A greased ball screw runs behind a slot in the aluminium rear wall of a printer's chamber. Design the strip that covers the slot's middle and keeps resin off the screw.

The slot is 85 mm wide and 468 high; take x from its middle and z from its lower edge. The wall has M3 threads at x ±15, z -7 and 463; the upper two sit in a tongue of the wall, 52 mm wide, that hangs into the slot down to z 454. Two fingers of the lift travel along the slot, their inner faces 31 mm from the middle, and the crossbar that joins them passes 5 mm in front of the wall. Brushes behind the wall close the rest; their bristles reach to 29.5 mm from the middle, 2.4 mm behind the wall's front face. With the lift parked, the nut's grease nipple stands at x 0, z 311; a grease gun must reach it, and a stock plug for a 16 mm hole shuts the way. Air is at 60 °C. 300 a year.

The strip has to fit between two moving fingers and under a moving crossbar, so it is flat and thin. At 59 mm wide it passes each finger with 1.5 mm to spare and ends in line with the bristles' tips. These lie 2.4 mm behind it, so a slanting splash can still pass between. The brushes need bristles 3 mm longer, which lap behind the strip.

The crossbar allows 5 mm in front of the wall. Sheet of 1.9 mm plus a button head of 1.65 takes 3.55, which leaves about 1.4 mm. Sheet of 4 mm would make the heads strike.

I cut it by laser from 5052 and powder coat it. Aluminium grows with the wall over the 470 mm between upper and lower screws, so heat doesn't bow it.

It is 484 mm long and reaches 7 mm past the screws at each end. A 16 mm hole in line with the nipple lets the nut be greased without taking the cover off.

The model, in OpenSCAD:

```openscad
// Column cover. Heights count from the bench; the slot's lower edge is at 598.
// The back, y = 0, lies on the wall.

$fn = 96;

SIDES = [-1, 1];

// Places at -x and +x in each row.
function pair(x, rows) = [for (v = rows, s = SIDES) [s * x, v]];

CLEAR_3 = 3.4;
SKIN = 1.9;
COVER_W = 59;
COVER_SCREWS = pair(15, [591, 1061]);
FILM_Z = 561;
LIFT = 225;
HEAD_Z = FILM_Z + LIFT;
CARRIAGE_Z = HEAD_Z + 88;
NUT_SEAT = 30;
NUT_FLANGE = 10;
GREASE_HOLE = 16;
NUT_GREASE_Z = CARRIAGE_Z + NUT_SEAT + NUT_FLANGE / 2;

// An upright rectangle with round corners.
module panel(width, z0, z1, r) {
    offset(r = r)
        offset(delta = -r)
            translate([-width / 2, z0])
                square([width, z1 - z0]);
}

module cover() {
    rotate([90, 0, 0])
        linear_extrude(SKIN)
            difference() {
                panel(COVER_W, COVER_SCREWS[0][1] - 7, COVER_SCREWS[3][1] + 7, 3);
                for (p = COVER_SCREWS)
                    translate(p) circle(d = CLEAR_3);
                translate([0, NUT_GREASE_Z]) circle(d = GREASE_HOLE);
            }
}

cover();
```
